Three brass plates meet on this pin at the middle joint of a folding rule, and it must also squeeze them together for good, so that friction holds any angle at 0.3 N m. From one outer face, the stack is a 0.91 mm plate, a 3.04 mm plate with a reamed 4.00 mm bore that turns on the pin, and another 0.91 mm plate; the outer plates have 4 mm holes, opened by 90 degree cones to 5 mm at the outer faces, and nothing may stand above those faces. The pin carries 143 N across its axis when someone leans on the rule, in damp and sweaty hands, and 20,000 a year are needed.

Squeezing the stack for good calls for a rivet, and the turning bore asks for a metal unlike its brass. Soft cold-heading steel, C10C, does both: it is headed from wire, its tail can be closed in the joint, and more peening tightens it later. A film of wax slows rust.

As set, the shank is 3.97 mm. That leaves 0.03 mm in the reamed bore, enough to turn without noticeable shake. The 143 N load is shared by two sections of 12.4 mm², or 6 MPa, so shear does not decide the size.

The pin is 4.86 mm long, the height of the stack. A 90 degree cone at each end, 0.5 mm deep and 5 mm across, fills the countersinks level with both faces.

CAD program (OpenSCAD, mm):

```openscad
// Centre pivot. A rivet or pivot as set: flush in a 90 degree countersink at each end.

$fn = 96;

PLATE_T = 0.91;                         // stock gauge of the outer plates
MID_T = 3.04;                           // stock gauge of the mid-plate
THICK = MID_T + 2 * PLATE_T;
PIVOT_HEAD = 5;
PIVOT_HOLE = 4;
PIVOT_PLAY = 0.03;                      // as set, in the reamed mid-plate
d = PIVOT_HOLE - PIVOT_PLAY;
head = PIVOT_HEAD;
length = THICK;

r = d / 2;
cone = (head - d) / 2;

module rivet() {
    rotate_extrude()
        polygon([[0, 0], [head / 2, 0], [r, cone], [r, length - cone], [head / 2, length], [0, length]]);
}

rivet();
```
